- Closes the gap between a scroll's wall tip and the opposite floor in a dry vacuum pump. Each of the two scrolls has one.
- Datum: the wall's tip. The opposite floor is 0.2 mm above it.
- Groove in the tip: 2 mm wide, 1.9 mm deep. Near the centre it narrows to 1.6 mm at five short points, to hold the seal during assembly.
- Groove's middle line: quarter arcs about the corners of a 4.25 mm square, the first of 8.5 mm radius, each next 4.25 mm larger. It runs from 0.4 to 17.97 quarter turns.
- Gas from the higher-pressure side must get underneath and lift the seal.
- It slides on hard anodised aluminium at 4.5 mm × 188/s = 0.85 m/s, without oil, at about 70 °C.
- Technicians replace it about once a year, by hand.
- 8,000 a year for new pumps, plus spares.

No oil is allowed, so the seal must slide dry for a year. PTFE does that, but unfilled it wears too fast; this grade has 15% of polyimide.

The section is 1.7 mm wide and 2 mm high. That leaves 0.3 mm beside the seal, through which gas gets under it, and 1.9 + 0.2 - 2 = 0.1 mm of float, so it can lift against the floor. As its face wears, the gas keeps pushing it up. At the five narrow points it is squeezed by 0.1 mm, which holds it in the groove during assembly.

Stretched out, the spiral is 1.23 m long. From 20 to 70 °C it grows about 6 mm more than the aluminium: 1,227 × 96 × 10⁻⁶ × 50. Since it is gripped near the centre, it grows outward, and its outer end stops 25 mm short of the groove's.

It is laser cut as a finished spiral from skived sheet of one thickness. It drops into the groove without being bent to shape, and one pattern serves both scrolls.

CAD program (FreeCAD, mm):

```python
"""Tip seal. z = 0 is its underside, 1.8 mm below the wall's tip when the gas has lifted the seal against the floor."""

from math import cos, radians, sin, sqrt
import FreeCAD as App
import Part
from FreeCAD import Vector


def polar(r, angle):
    return r * cos(radians(angle)), r * sin(radians(angle))


SPIRAL_PITCH, FIRST_RADIUS, QUARTERS = 17, 8.5, 18
SEAL_WIDTH = 1.7
SEAL_HEIGHT = 2
SEAL_SPAN = (0.45, QUARTERS - 0.23)


def arc_centre(k):
    """The centre of the spiral's k-th quarter turn: a corner of a small square."""
    return Vector(*polar(SPIRAL_PITCH / 8 * sqrt(2), 135 - 90 * k))


def spiral_point(turn, offset=0, k=None):
    """A point beside the spiral's middle line, so many quarter turns from its inner end."""
    k = int(turn) if k is None else k
    return arc_centre(k) + Vector(*polar(FIRST_RADIUS + k * SPIRAL_PITCH / 4 + offset, -90 - 90 * turn))


def spiral_arcs(start, end, offset=0):
    """The spiral's arcs from start to end: (from, middle, to)."""
    spans = [(k, max(start, k), min(end, k + 1)) for k in range(int(start), int(end - 1e-9) + 1)]
    return [tuple(spiral_point(t, offset, k) for t in (a, (a + b) / 2, b)) for k, a, b in spans]


def spiral_band(start, end, width, offset=0):
    """A band with round ends along the spiral."""
    outer, inner = (spiral_arcs(start, end, offset + side * width / 2) for side in (1, -1))
    start_tip = spiral_point(start, offset) + Vector(*polar(width / 2, -90 * start))
    end_tip = spiral_point(end, offset) + Vector(*polar(width / 2, 180 - 90 * end))
    arcs = outer + [(outer[-1][2], end_tip, inner[-1][2])]
    arcs += [(b, middle, a) for a, middle, b in reversed(inner)]
    arcs += [(inner[0][0], start_tip, outer[0][0])]
    return Part.Face(Part.Wire([Part.Arc(a, middle, b).toShape() for a, middle, b in arcs]))


seal = spiral_band(*SEAL_SPAN, SEAL_WIDTH).extrude(Vector(0, 0, SEAL_HEIGHT))

result = seal
Part.show(result)
```
